Peltier modules sit between a cold plate and a heated block, and damp air must not get to them. A circuit board surrounds them halfway up. Design the seal that closes the gap between board and cold plate; the same piece must also close the gap between board and block. Each gap is 1.2 mm.

From the block's centre: the board is 136 x 104 mm with 4 mm corners, plus an ear at each end. Its module openings reach 51.5 mm lengthways, and solder joints and fuses reach 38 mm crossways. The cold plate is flat over 150 x 148 mm. The block's flange is 118 x 88 mm; outside it, from 60.6 and 45.6 mm, a flat tray at the same level presses on the seal too.

Temperatures run from 4 to 99 °C, with condensation. The modules need the clamping force, so the seal must stay soft. 3,000 a year.

The seal has to fill 1.2 mm without taking clamping force from the modules, which calls for a soft sponge. Closed-cell silicone stands 99 °C and doesn't soak up condensate. At 1.8 mm thick it is squeezed by 0.6 mm, a third, enough to follow small unevenness.

The outline copies the board without its ears, 136 x 104 mm with 4 mm corners, so the edges can be lined up by eye. The window is 110 x 79 mm. Crossways that leaves 1.5 mm to the solder joints and fuses, and lengthways 3.5 mm to the module openings. The block's flange still lands on 4 mm of sponge at the ends and 4.5 mm along the sides.

The frame is 12.5 to 13 mm wide all round, so it keeps its shape when handled. It is a flat outline with one window, cut from sheet with a steel-rule die, and it works either way up.

CAD program (OpenSCAD, mm):

```openscad
// Gasket. A flat soft frame with one window.

$fn = 96;

// length, width, corner radius
GASKET = [136, 104, 4];
GASKET_HOLE = [110, 79, 2];
GASKET_T = 1.8;

module rounded_rectangle(size) {
    offset(r = size[2])
        square([size[0] - 2 * size[2], size[1] - 2 * size[2]], center = true);
}

linear_extrude(height = GASKET_T)
    difference() {
        rounded_rectangle(GASKET);
        rounded_rectangle(GASKET_HOLE);
    }
```
